The greased gearbox of a floor robot's brush roller needs closing against dust and hair, and the free end of its gear pin needs holding against about 10 N. Heights count from the ABS case's mounting face, and places (forward, up) from the roller's axis: the case's rim lies at 12.7 mm, where draft leaves a 1.46 mm wall, and follows arcs of 13.17 mm radius about (0, 0), 20.77 about (8.7, 13.9) and 13.87 about (20.6, 32.9), with tangents joining the last two. A 3 mm pin at (8.7, 13.9) ends at 13.3 mm, and its gear, 9.4 mm long, stands on a seat at 2.25 mm; the motor's shaft at (20.6, 32.9) ends at 12 mm. Posts 4.8 mm across, for 2.2 mm tapping screws, end at 11 mm at (0, 39), (35, 17) and (-16.8, 12.5). A wall at 15 mm limits the height; 100,000 a year.

There are 2.3 mm between rim and wall, so the cover is a flat plate 1.7 mm thick. It is moulded in ABS like the case, so the two shrink and expand alike.

A step 0.4 mm high fits inside the rim. It locates the cover, makes a longer path for dust, and stays 0.3 mm clear of the motor's shaft.

At the pin a 6 mm boss comes down to 11.95 mm, which leaves the gear 0.3 mm of end play. The pin's hole is 3.06 mm wide and blind, with 0.9 mm of plastic left outside, so no grease escapes.

Three lugs reach the posts with bosses 6.9 mm across. Their counterbores are 2 mm deep and sink the screw heads, which would otherwise take up the room to the wall. The outside is flat, and hidden but for its lowest 4 mm, which stand out below the robot's belly, so the sprue can stand higher up on it.

CAD program (CadQuery, mm):

```python
"""Roller gear cover."""

import math
import cadquery as cq

DRAFT = 0.6
SMALL_CLEAR = 2.5
ROLLER_PINION = (0.7, 12, 0.3)
ROLLER_STEP_GEAR = ((0.7, 52, -0.3), (0.8, 15, 0.2))
ROLLER_GEAR = (0.8, 26, -0.2)  # 7.5 : 1
DRIVE_ANGLE = 58
DRIVE_RIM = 12.7
DRIVE_SCREWS = [(0, 39), (35, 17), (-16.8, 12.5)]


def polar(r, angle, centre=(0, 0)):
    return centre[0] + r * math.cos(math.radians(angle)), centre[1] + r * math.sin(math.radians(angle))


def plane_at(z):
    return cq.Workplane("XY", origin=(0, 0, z))


def link(a, ra, b, rb, z0, z1):
    """Two circles and the tangents between them, extruded from z0 to z1."""
    along = bearing_of(a, b)
    turn = math.degrees(math.acos((ra - rb) / math.dist(a, b)))
    return (
        plane_at(z0)
        .moveTo(*polar(ra, along + turn, a))
        .threePointArc(polar(ra, along + 180, a), polar(ra, along - turn, a))
        .lineTo(*polar(rb, along - turn, b))
        .threePointArc(polar(rb, along, b), polar(rb, along + turn, b))
        .close()
        .extrude(z1 - z0)
    )


def centres(a, b):
    return a[0] * (a[1] + b[1]) / 2


def bearing_of(a, b):
    return math.degrees(math.atan2(b[1] - a[1], b[0] - a[0]))


DRIVE_STEP_AT = polar(centres(ROLLER_STEP_GEAR[1], ROLLER_GEAR), DRIVE_ANGLE)
DRIVE_MOTOR_AT = polar(centres(ROLLER_PINION, ROLLER_STEP_GEAR[0]), DRIVE_ANGLE, DRIVE_STEP_AT)


def drive_plate(inset, z0, z1):
    return (
        plane_at(z0)
        .circle(13.3 - inset)
        .extrude(z1 - z0)
        .union(link(DRIVE_STEP_AT, 20.9 - inset, DRIVE_MOTOR_AT, 14 - inset, z0, z1))
    )


top = DRIVE_RIM + 1.7
cover = drive_plate(0.15, DRIVE_RIM, top)

# Reach from the case's outline to the cover's screws.
for at in DRIVE_SCREWS:
    cover = cover.union(link(at, 3.8, polar(6, bearing_of(at, DRIVE_STEP_AT), at), 3.8, DRIVE_RIM, top))

cover = (
    cover
    .union(drive_plate(1.7, DRIVE_RIM - 0.4, DRIVE_RIM))
    .union(plane_at(11).pushPoints(DRIVE_SCREWS).circle(6.9 / 2).extrude(DRIVE_RIM - 11, taper=-DRAFT))
    .union(plane_at(11.95).pushPoints([DRIVE_STEP_AT]).circle(6 / 2).extrude(DRIVE_RIM - 11.95))
)

cover = (
    cover
    .faces(">Z")
    .workplane(origin=(0, 0, top))
    .pushPoints(DRIVE_SCREWS)
    .cboreHole(SMALL_CLEAR, 4.8, top - 12.4)
    .cut(plane_at(11).pushPoints([DRIVE_STEP_AT]).circle(3.06 / 2).extrude(13.5 - 11))
)

result = cover
```
